A toy's wheel drive steps a small motor down in equal stages of 40 to 12 teeth. Design the compound gear that is used three times in each drive, 600,000 a year.

Datum: the lower of two fixed bosses, on the gear's axis.
- Bosses: faces 7.0 mm apart, with a fixed steel pin of 2 mm between them.
- Driving pinion: axis 13 mm to one side, 12 teeth, module 0.5, 20°, profile shift +0.3, tip radius 3.65 mm, root radius 2.375 mm. It covers at least 0 to 3.4 mm.
- Driven wheel: axis 13 mm to the other side, 40 teeth, shift −0.3, tip radius 10.5 mm, root radius 9.225 mm, from 3.6 to 6.4 mm.
- Worst load: 20 N at the teeth of the driven wheel, when the robot's wheel is blocked.
- Speed: up to 2,250 rpm. Greased for life, with plain bearings that have some play.

Acetal runs well on steel, and on itself when greased, and moulds accurately, so wheel and pinion are one injection moulding that turns freely on the pin.

The wheel has 40 teeth and is 2.8 mm wide. The pinion has 12 and is 3.8 mm wide, so it covers the full width of the driven wheel with axial play to spare. Together they are 6.6 mm long and leave 0.2 mm at each boss.

The pinion's shift of +0.3 thickens its teeth, which are the weaker ones. The wheel takes −0.3, so the centres stay at 13 mm. Its teeth are also longer than standard, with an addendum of 1.3 modules, so that they still overlap when the play in the bearings pushes the axes apart. Tips clear the opposite roots by 0.125 mm.

Acetal is weak at a notch, so the roots of wheel and pinion have fillets of 0.15 mm. At 20 N a pinion tooth that carries the load alone would see about 20 × 0.65 / (2.8 × 0.74² / 6) = 51 MPa at a sharp root, before the corner multiplies it, and acetal yields at some 65 MPa. The fillets thicken the root to 0.815 mm, which leaves 20 × 0.64 / (2.8 × 0.815² / 6) = 41 MPa of bending, less 3 MPa of compression. Their own notch factor of about 1.6 makes that some 61 MPa, just under yield. Between the fillets each root keeps a flat of at least 0.23 mm, and the opposite tips are at most 0.21 mm wide, so they still pass.

The bore is 2.2 mm and chamfered at both ends, which leaves 1.3 mm under the pinion's roots. Recesses of 0.5 mm on both faces thin the web to 1.8 mm, to even out shrinkage.

The part in build123d (millimetres):

```python
"""Reduction gear. Z = 0 is the wheel's underside, 0.2 mm above the face of the lower boss."""

import math
from build123d import *

TAPER = 0.7  # a post's draft unless another is given; this gear's bore has none
LEAD_IN = 0.4  # a chamfer's size unless another is given; this gear's bore has GEAR_CHAMFER
PIN_D = 2
BACKLASH, PRESSURE_ANGLE = 0.1, 20
PINION, GEAR = (0.5, 12, 0.3, 1, 1.55), (0.5, 40, -0.3, 1.3, 1.25)
GEAR_W = 2.8
PINION_W = 3.8
JOURNAL_PLAY = 0.2
GEAR_DISH = 0.5
GEAR_CHAMFER = 0.3
ROOT_R = 0.15  # the fillets at the foot of each tooth
GEAR_BORE = PIN_D + JOURNAL_PLAY


def tan(degrees):
    return math.tan(math.radians(degrees))


def polar(radius, degrees, centre=(0, 0)):
    return centre[0] + radius * math.cos(math.radians(degrees)), centre[1] + radius * math.sin(math.radians(degrees))


def sides(corners):
    """The direction and the inward normal of each side of an outline."""
    points = [Vector(c[0], c[1]) for c in corners]
    pairs = list(zip(points, points[1:] + points[:1]))
    hand = math.copysign(1, sum(a.cross(b).Z for a, b in pairs))
    ways = [(b - a).normalized() for a, b in pairs]
    return ways, [Vector(-w.Y, w.X) * hand for w in ways]


def corner_arcs(corners, inset, z):
    """Start, apex, end and weight of the arc at each corner, with the sides moved in by inset (one size, or one a side)."""
    count = len(corners)
    insets = inset if isinstance(inset, list) else [inset] * count
    ways, normals = sides(corners)
    apexes, reaches, weights = [], [], []
    for k, (x, y, radius) in enumerate(corners):
        a, b, cos = insets[k - 1], insets[k], ways[k - 1].dot(ways[k])
        slip = (a - b) / 2 / max(1 - cos, 0.3)
        apexes.append(Vector(x, y, z) + (normals[k - 1] + normals[k]) * ((a + b) / 2 / (1 + cos)) + (normals[k - 1] - normals[k]) * slip)
        radius = radius and max(radius - math.copysign(1, ways[k].dot(normals[k - 1])) * (a + b) / 2, 0.25)
        reaches.append(radius * math.sqrt(max(1 - cos, 0) / (1 + cos)))
        weights.append(math.sqrt((1 + cos) / 2))
    runs = [apexes[(k + 1) % count] - apexes[k] for k in range(count)]
    room = [min(1, 0.97 * runs[k].length / (reaches[k] + reaches[(k + 1) % count] or 1e-9)) for k in range(count)]
    reaches = [reach * min(room[k - 1], room[k]) for k, reach in enumerate(reaches)]
    return [(p - runs[k - 1].normalized() * reaches[k], p, p + runs[k].normalized() * reaches[k], weights[k]) for k, p in enumerate(apexes)]


def outline(corners, inset=0.0, z=0.0):
    """A closed wire of lines and corner arcs."""
    arcs, edges = corner_arcs(corners, inset, z), []
    for (start, apex, end, weight), following in zip(arcs, arcs[1:] + arcs[:1]):
        if (end - start).length > 1e-6:
            edges.append(Edge.make_three_point_arc(start, (start + apex * 2 * weight + end) / (2 + 2 * weight), end))
        edges.append(Edge.make_line(end, following[0]))
    return Wire(edges)


def post(spot, d, z0, z1, draft=TAPER, at=Plane.XY):
    """A round of diameter d at z0, narrowing toward z1 by the draft."""
    height, plane = abs(z1 - z0), Plane((spot[0], spot[1], z0), (1, 0, 0), (0, 0, z1 - z0))
    return at * (Solid.make_cone(d / 2, d / 2 - height * tan(draft), height, plane) if draft else Solid.make_cylinder(d / 2, height, plane))


def turned(profile, spot=(0, 0), at=Plane.XY):
    """A profile of (radius, height) or (radius, height, corner radius), revolved about Z through spot."""
    section = Plane.XZ * Face(outline([(*p, 0)[:3] for p in profile]))
    return at * (Pos(*spot) * Solid.revolve(section, 360, Axis.Z))


def lead_in(spot, d, mouth, way, size=LEAD_IN, at=Plane.XY):
    """The chamfer at the mouth of a bore that runs that way."""
    return post(spot, d + 2 * size, mouth, mouth + way * (size + 0.2), 45, at)


def tip_radius(gear):
    module, teeth, shift, addendum, _ = gear
    return module * (teeth / 2 + shift + addendum)


def root_radius(gear):
    module, teeth, shift, _, dedendum = gear
    return module * (teeth / 2 + shift - dedendum)


def toothed(gear, z0, z1):
    """Involute teeth with filleted roots, one of them on +X."""
    module, teeth, shift = gear[:3]
    pressure, pitch = math.radians(PRESSURE_ANGLE), module * teeth / 2
    base, root, tip = pitch * math.cos(pressure), root_radius(gear), tip_radius(gear)
    thickness = module * (math.pi / 2 + 2 * shift * math.tan(pressure)) - BACKLASH / 2
    involute = lambda angle: math.tan(angle) - angle
    half = lambda r: math.degrees(thickness / 2 / pitch + involute(pressure) - involute(math.acos(min(base / r, 1))))
    start, edges = max(base, root), []
    for k in range(teeth):
        spot = lambda r, side, step=0: Vector(*polar(r, (k + step) * 360 / teeth + side * half(r)), z0)
        for side in (-1, 1):
            if start > root:
                edges.append(Edge.make_line(spot(root, side), spot(start, side)))
            edges.append(Edge.make_three_point_arc(spot(start, side), spot((start + tip) / 2, side), spot(tip, side)))
        edges += [Edge.make_line(spot(tip, -1), spot(tip, 1)), Edge.make_line(spot(root, 1), spot(root, -1, 1))]
    sharp = Solid.extrude(Face(Wire(edges)), (0, 0, z1 - z0))
    return sharp.fillet(ROOT_R, [edge for edge in sharp.edges().filter_by(Axis.Z) if math.hypot(*tuple(edge @ 0.5)[:2]) < root + 0.01])


def dish(gear, z, way, inner=4.6):
    """The recess that thins a wheel's web."""
    outer = root_radius(gear) - 1.4
    return turned([(inner, z - way), (outer, z - way), (outer, z), (outer - 0.3, z + way * GEAR_DISH), (inner + 0.3, z + way * GEAR_DISH), (inner, z)])


wheel = GEAR
pinion = PINION
pinion_width = PINION_W

with BuildPart() as gear:
    add(toothed(wheel, 0, GEAR_W))
    add(toothed(pinion, GEAR_W, GEAR_W + pinion_width))
    add([dish(wheel, 0, 1), dish(wheel, GEAR_W, -1)], mode=Mode.SUBTRACT)
    add(post((0, 0), GEAR_BORE, 0, GEAR_W + pinion_width, 0), mode=Mode.SUBTRACT)
    add([lead_in((0, 0), GEAR_BORE, z, way, GEAR_CHAMFER) for z, way in ((0, 1), (GEAR_W + pinion_width, -1))], mode=Mode.SUBTRACT)

result = gear.part
```
